Please design the joint between a cast water elbow and the swivel that stands on it. Datum is the swivel's lower face, with heights along the common axis.

Above: the swivel is 115 mm across. It has a 70.15 mm bore to centre in, an O-ring in its face at 86 mm mean diameter, and M6 threads on a 102 mm circle at 72 and 128 degrees to each side of the elbow's bend. The waterway there is 62 mm, through a turning spigot that starts 2.5 mm above the datum.

Below: the aluminium elbow ends 28 mm under the datum, 84 mm outside and 72 mm inside, with a counterbore 76 mm wide and 4 mm deep. That joint is permanent and watertight. The screws go in from below with a straight driver.

Water at 8 bar and 13 m/s lifts the swivel off this joint with 5.2 kN, and the jet adds up to 200 N m of tipping. 60 a year.

The piece has to seal above, weld below and narrow the waterway from 72 to 62 mm in between. I turn it from 6061-T6, which welds to the cast elbow, and drill four 6.6 mm holes.

The flange is 115 mm across and 10 mm thick, with a flat face for the O-ring and a 69.8 mm pilot that rises 2 mm into the swivel. If the flange heels on its rim, lift and tipping load the worst screw with about 2.0 + 1.4 = 3.4 kN, which is light for an M6.

An 18 mm neck, 84 mm across, moves the weld away from the screws: its bevel starts 6 mm below their heads. A lip enters the elbow's counterbore, centres the flange and backs the root of the weld.

Inside, a cone narrows the bore over 27.5 mm, about 10 degrees a side, so the water meets no step.

The model, in FreeCAD:

```python
"""Base flange."""

import math
import FreeCAD as App
import Part
from FreeCAD import Vector

FLANGE_T = 10
FLANGE_PILOT = 69.8
NECK_L, NECK_PILOT = 18, (76, 4)  # the base flange's weld neck, and the elbow's counterbore for it
LOOP_LEAN = 49
LOOP_BORE = 62  # one bore from the base flange through both swivels to the nozzle's collar
TILT_WORM_ANGLE = 105
SWIVEL_D = 115
SWIVEL_PCD = 102
LOOP_CLOCK = LOOP_LEAN - TILT_WORM_ANGLE
FLANGE_ANGLES = (72, 72 - LOOP_CLOCK)  # screws either side of each pipe's bend, where a straight driver passes it
SIDES = (-1, 1)


def polar(r, angle):
    return r * math.cos(math.radians(angle)), r * math.sin(math.radians(angle))


def half_section(points):
    """The (radius, z) section of a turned piece."""
    return Part.Face(Part.makePolygon([Vector(r, 0, z) for r, z in [*points, points[0]]]))


FLANGE_SCREWS = [polar(SWIVEL_PCD / 2, s * angle) for angle in FLANGE_ANGLES for s in SIDES]
ELBOW_D = 84


def flange_face():
    """From the bore over pilot, sealing face and rim to the face that the screws bear on."""
    r = SWIVEL_D / 2
    return [(LOOP_BORE / 2, 2), (FLANGE_PILOT / 2 - 0.5, 2), (FLANGE_PILOT / 2, 1.5), (FLANGE_PILOT / 2, 0), (r - 0.5, 0), (r, -0.5), (r, 1 - FLANGE_T), (r - 1, -FLANGE_T)]


neck, lip, seam = ELBOW_D / 2, NECK_PILOT[0] / 2 - 0.1, -FLANGE_T - NECK_L
end = seam - NECK_PILOT[1] + 0.5
section = half_section([*flange_face(), (neck + 1.5, -FLANGE_T), (neck, -FLANGE_T - 1.5), (neck, seam + 6), (neck - 3, seam), (lip, seam), (lip, end + 0.5), (lip - 0.5, end), (lip - 1.9, end), (LOOP_BORE / 2, -4)])
flange = section.revolve(Vector(0, 0, 0), Vector(0, 0, 1), 360)
holes = [Part.makeCylinder(6.6 / 2, FLANGE_T + 2, Vector(x, y, -FLANGE_T - 1)) for x, y in FLANGE_SCREWS]

result = flange.cut(holes)
Part.show(result)
```
